A resin rod insulates the drive of a vacuum interrupter from its live contact. This part is the threaded end cast into the rod's upper, earthed side, where the contact's travel is set.

- Datum: the rod's upper end face. The rod is 38 mm across; keep at least 8 mm of resin round the metal, and go no deeper than 32 mm.
- A drive rod with an M12 stud screws in from above. It enters 17 mm nominally, and is set by up to 3.5 mm either way.
- An M12 lock nut, 18 mm across flats, is tightened against the end face and must not bear on resin.
- No resin may get into the thread during casting.
- Load: 2,000 N of thrust when closed, a pull at each opening, and the lock nut's torque. 10,000 operations.
- 6,000 pieces a year, used in dry air from -25 to +40 °C.

Resin cannot hold a thread that is reset and locked, so a steel insert takes it. Free-cutting steel suits a small turned part with a blind tapped hole; it is zinc-plated.

The thread is 21 mm deep. At the deepest setting the stud enters 17 + 3.5 = 20.5 mm, and at the shallowest it still holds 13.5 mm, more than its own diameter. The core hole ends 3.6 mm short of the insert's inner end, which therefore stays closed to the resin.

The body is 20 mm across, so the 18 mm nut presses on steel, and 9 mm of resin remains around it. It is 30 mm long.

A knurl resists the nut's torque. Two grooves, 4 mm long and 1.5 mm deep, lock the insert against the pull on opening. They are acceptable because this end is earthed. They leave 2.5 mm of wall outside the M12 thread. The inner edge is rounded by 3 mm.

The part in FreeCAD (millimetres):

```python
"""Rod socket, drawn upside down: z = 0 is the rod's upper end face, and z runs down into the resin."""

from math import radians, tan

import FreeCAD as App
import Part
from FreeCAD import Vector

PITCH = {3: 0.5, 4: 0.7, 5: 0.8, 6: 1, 8: 1.25, 10: 1.5, 12: 1.75, 16: 2}  # ISO 261 coarse
TAP_RUN_OUT, DRILL_POINT = 2, 140  # pitches of core hole under a blind thread; degrees
INSERT_L = 30
INSERT_D = 20
INSERT_TAP = (12, 21)
INSERT_GROOVES = (8, 17)


def tapped_hole(d, depth):
    """A blind thread up from z = 0, with its core hole and the drill's point."""
    core, floor = round(d - PITCH[d], 1) / 2, depth + TAP_RUN_OUT * PITCH[d]
    thread = Part.makeCylinder(d / 2, depth)
    core_hole = Part.makeCylinder(core, floor - depth, Vector(0, 0, depth))
    point = Part.makeCone(core, 0, core / tan(radians(DRILL_POINT / 2)), Vector(0, 0, floor))
    return thread.multiFuse([core_hole, point])


def insert_body(*grooves):
    """The insert's body, which the resin grips; its knurl is not drawn. Its inner end is rounded for the field, and the grooves start at these heights."""
    body = Part.makeCylinder(INSERT_D / 2, INSERT_L)
    end = [e for e in body.Edges if e.CenterOfMass.z > INSERT_L - 0.01]
    body = body.makeFillet(3, end)
    for z in grooves:
        base = Vector(0, 0, z)
        ring = Part.makeCylinder(INSERT_D / 2 + 1, 4, base)
        ring = ring.cut(Part.makeCylinder((INSERT_D - 3) / 2, 4, base))
        body = body.cut(ring)
    return body


result = insert_body(*INSERT_GROOVES).cut(tapped_hole(*INSERT_TAP)).removeSplitter()
Part.show(result)
```
